The rear half of the cover on a robot's right shoulder. It swings with the upper arm but doesn't twist with it. Datum: where the fore-aft shoulder axis crosses the hanging arm's axis.

- It meets the front half on the upright sideways plane through the datum. There the front half has two screw posts, 27 mm to either side and 47 mm below, for 2.9 mm tapping screws driven from behind.
- A drive 72 mm across lies on the shoulder axis and ends 32 mm behind the datum. Its carrier, 52 mm wide, reaches 47.5 mm toward the chest. Seen from the cover, it swings from 10 degrees below inboard, over the top, to 20 degrees past upright. The drive's plugs leave its rim 20 to 28 mm behind the datum and swing 60 degrees ahead of the carrier.
- A second drive, 72 mm across, stands on the arm's axis from 102 to 52 mm below. Its plugs face rearward, within 14 mm of the middle, and must stay reachable.
- The chest is 43 mm inboard. The controller keeps the arm off it.
- Knocks only. 50 a year.

Everything above the arm drive has to stay open for the swinging carrier, so the cover is a closed skirt below and a single cheek behind. The cheek starts 33.5 mm behind the datum, 1.5 mm clear of the shoulder drive's end. Inboard the opening goes down to 40 mm below the datum, since the carrier's lower corner dips to 34 mm; outboard it stops at 22 mm, below the shoulder drive's plugs, which dip to 8 mm there.

The skirt bulges round the lower drive and ends 113 mm down. Inboard it reaches 42 mm, just short of the chest while the arm hangs straight; about 1.4 degrees further in it would touch, so the controller has to stop the arm before that. A 30 mm wide window, open at the bottom, leaves the plugs free.

Two 10 mm bosses run from the joint plane to the skin, each with a well that sinks the screw head. The skin stops 0.3 mm short of that plane, so the bosses meet first and the seam stays even. Fully round, the bosses would reach down to 52 mm, just where the arm drive ends, and would rub or jam on it. So each has a flat underneath, 1 mm deep, which gives a 1 mm gap and keeps the screws in line with the front half's posts. The flat runs 30 mm back from the joint plane, past the drive's rim. It leaves 0.75 mm under the well at the thinnest, which is thin but still prints; the rest of the boss keeps its full wall. PA12 printed from powder gives this 1.8 mm curved wall with its bosses and no mould.

CAD program (build123d, mm):

```python
"""Right shoulder rear cover."""

import math
from bisect import bisect
from functools import cache
from itertools import accumulate
from build123d import *

UP = (0, 0, 1)
ORIGIN = (0, 0, 0)


def facing(origin, normal, up=UP):
    """The plane at origin that looks along normal, with its y along up."""
    return Plane(origin, x_dir=Vector(up).cross(Vector(normal)), z_dir=normal)


def pairs(*spots):
    """Each spot and its mirror image."""
    return [(side * x, y) for x, y in spots for side in (1, -1)]


def symmetric(half):
    """A closed outline from its half at x >= 0."""
    return [*half, *((-p[0], *p[1:]) for p in reversed(half) if p[0])]


CLEAR = {2.5: 2.9, 3: 3.4, 4: 4.5, 5: 5.5, 6: 6.6}
TAPPING_PILOT = 2.3
WALL = 1.8  # printed shells
SEAM, LINE = 0.6, (1, 0.6)  # the gap between shells; width and depth of a panel line
BOSS_D, BOSS_WELL, BOSS_FLOOR = 10, 6.5, 3  # a shell's screw boss
HANGER_Y = -42.5
DELTOID_ROWS = [(-113, -40, 41, -46, 41, 2.5), (-80, -41, 44, -50, 46, 2.5), (-40, -42, 46, -54, 52, 2.6), (-15, -42, 46, -55, 53, 2.8), (44, -41, 45, -54, 52, 3)]
DELTOID_CROWN, DELTOID_CHEEK = (42, 0), {-1: 30, 1: 33.5}  # the front and the rear cheek, from the seam
DELTOID_SLOT = [(-1, -40, 6), (1, -22, 24)]  # side, lower end and corner radius
DELTOID_WINDOW = [(15, -48, 6), (15, -130, 0)]
DELTOID_SCREWS, DELTOID_TIES = [*pairs((13, 13), (13, -13)), (0, -76)], pairs((27, -47))
DELTOID_FLAT = (1, 30)  # depth and length of the flat under each rear boss, over the arm drive


def outline(corners, radius=0):
    """A face inside corners (x, y) or (x, y, radius)."""
    points, turns = [Vector(*c[:2]) for c in corners], []
    for k, (corner, p) in enumerate(zip(corners, points)):
        r = corner[2] if len(corner) > 2 else radius
        a, b = (points[k - 1] - p).normalized(), (points[(k + 1) % len(points)] - p).normalized()
        half = math.radians(a.get_angle(b)) / 2
        turns.append((p + a * (r / math.tan(half)), p + (a + b).normalized() * (r / math.sin(half) - r), p + b * (r / math.tan(half))) if r else (p,))
    edges = []
    for before, turn in zip(turns[-1:] + turns, turns):
        edges += [Edge.make_line(before[-1], turn[0]), *([Edge.make_three_point_arc(*turn)] if len(turn) > 1 else [])]
    face = Face(Wire(edges))
    return face if face.normal_at().Z > 0 else -face


def posts(plane, spots, d, height, mode=Mode.ADD):
    """Round posts that stand on a plane."""
    with Locations(*(plane.location * Pos(*spot) for spot in spots)):
        Cylinder(d / 2, height, align=(Align.CENTER, Align.CENTER, Align.MIN), mode=mode)


def shell_bosses(plane, spots, skin, reach=110):
    """Screw bosses from a plane out to a shell's skin, each with a well for the head."""
    add([Solid.make_cylinder(BOSS_D / 2, reach, Plane(plane.location * Pos(*spot))) & skin for spot in spots])
    posts(plane, spots, CLEAR[3], BOSS_FLOOR, Mode.SUBTRACT)
    posts(plane.offset(BOSS_FLOOR), spots, BOSS_WELL, reach, Mode.SUBTRACT)


def seam_line(plane, core, size=(400, 400)):
    """A panel line where a plane cuts the skin, as deep as the core lies."""
    add(plane.location * Solid.make_box(*size, LINE[0], Plane((-size[0] / 2, -size[1] / 2, -LINE[0] / 2))) - core, mode=Mode.SUBTRACT)


def section(z, x0, x1, y0, y1, n):
    """A closed curve at height z; n = 2 is an ellipse, 4 nearly a rounded square."""
    def full(v):
        return math.copysign(abs(v) ** (2 / n), v)

    fine = [Vector((x0 + x1 + (x1 - x0) * full(math.sin(k * math.pi / 200))) / 2, (y0 + y1 + (y1 - y0) * full(math.cos(k * math.pi / 200))) / 2, z) for k in range(401)]
    run = [0, *accumulate((b - a).length for a, b in zip(fine, fine[1:]))]
    spots = [(bisect(run, s) - 1, s) for s in (run[-1] * k / 20 for k in range(20))]
    points = [fine[i] + (fine[i + 1] - fine[i]) * ((s - run[i]) / (run[i + 1] - run[i])) for i, s in spots]
    return Wire([Edge.make_spline(points, periodic=True, parameters=list(range(21)))])


def closed_end(row, depth, lean=0):
    """Rows that close an end in a dome of that depth, whose top leans so far toward +y."""
    z, x0, x1, y0, y1, n = row
    x, y, rows = (x0 + x1) / 2, (y0 + y1) / 2, []
    for f in (0.12, 0.2, 0.3, 0.4, 0.5, 0.6, 0.7, 0.8, 0.87, 0.93, 0.97, 0.99, 1):
        middle = y + lean * (1 - f * f)
        rows.append((z + depth * (1 - math.sqrt(1 - f * f)), x + (x0 - x) * f, x + (x1 - x) * f, middle + (y0 - y) * f, middle + (y1 - y) * f, n))
    return rows


def even(rows, count):
    """Rows at even steps, on curves that pass through the given ones and never overshoot them."""
    steps = [math.hypot(b[0] - a[0], max(abs(v - u) for u, v in zip(a[1:5], b[1:5]))) for a, b in zip(rows, rows[1:])]
    rates = [[(v - u) / h for u, v in zip(a, b)] for a, b, h in zip(rows, rows[1:], steps)]
    slopes = [rates[0], *([2 * p * q / (p + q) if p * q > 0 else 0 for p, q in zip(a, b)] for a, b in zip(rates, rates[1:])), rates[-1]]
    out = []
    for i in range(count):
        s, k = i * sum(steps) / (count - 1), 0
        while k < len(steps) - 1 and s > steps[k]:
            s, k = s - steps[k], k + 1
        t, h = s / steps[k], steps[k]
        out.append([(1 + 2 * t) * (1 - t) ** 2 * a + t * (1 - t) ** 2 * h * p + t * t * (3 - 2 * t) * b + t * t * (t - 1) * h * q for a, b, p, q in zip(rows[k], rows[k + 1], slopes[k], slopes[k + 1])])
    return out


def sculpted(rows, wall=0, start=None, end=None, at=Plane.XY):
    """A smooth body lofted along z through rows. With wall, the room inside it, which runs out of an end that isn't closed."""
    if wall:
        near = [(rows[max(k - 1, 0)], rows[min(k + 1, len(rows) - 1)]) for k in range(len(rows))]
        rows = [(r[0], *(r[i] + wall * math.hypot(1, (b[i] - a[i]) / (b[0] - a[0])) * (1 if i % 2 else -1) for i in range(1, 5)), r[5]) for r, (a, b) in zip(rows, near)]
    for way, how in ((1, start), (-1, end)):
        first, *rest = rows[::way]
        first = (first[0] + way * (wall if how else -bool(wall)), *first[1:])
        rows = ((closed_end(first, way * (how[0] - wall), *how[1:]) if how else [first]) + rest)[::way]
    return Solid.make_loft([at * section(*row) for row in even(rows, 24 if start or end else 12)])


@cache
def deltoid_body(wall):
    return sculpted(DELTOID_ROWS, wall, end=DELTOID_CROWN)


@cache
def shoulder_cover(way):
    """The front (-1) or rear (1) half of the left shoulder's cover; the carrier swings in the slot between their cheeks."""
    seam = facing(ORIGIN, (0, way, 0))
    with BuildPart() as part:
        add(deltoid_body(0))
        add(deltoid_body(WALL), mode=Mode.SUBTRACT)
        split(bisect_by=seam.offset(SEAM / 2))
        for side, low, corner in DELTOID_SLOT:
            with BuildSketch(Plane.YZ):
                add(outline(symmetric([(DELTOID_CHEEK[way], 70, 0), (DELTOID_CHEEK[way], low, corner)])))
            extrude(amount=side * 60, mode=Mode.SUBTRACT)
        if way < 0:
            seam_line(Plane.YZ, deltoid_body(LINE[1]))
            add([Solid.make_cylinder(4, 60, Plane(seam.location * Pos(*spot))) & deltoid_body(WALL / 2) for spot in DELTOID_TIES])
            posts(seam, DELTOID_TIES, TAPPING_PILOT, 12, Mode.SUBTRACT)
            shell_bosses(seam.offset(-HANGER_Y), DELTOID_SCREWS, deltoid_body(WALL / 2))
        else:
            shell_bosses(seam, DELTOID_TIES, deltoid_body(WALL / 2))
            with BuildSketch(seam):  # flats that keep the bosses off the arm drive
                with Locations(*((x, z - BOSS_D / 2) for x, z in DELTOID_TIES)):
                    Rectangle(BOSS_D, 2 * DELTOID_FLAT[0])
            extrude(amount=DELTOID_FLAT[1], mode=Mode.SUBTRACT)
            with BuildSketch(seam):  # window for the arm drive's plugs
                add(outline(symmetric(DELTOID_WINDOW)))
            extrude(amount=70, mode=Mode.SUBTRACT)
    return part.part


part = shoulder_cover(1)

with BuildPart() as other:
    mirror(part, about=Plane.YZ)

result = other.part
```
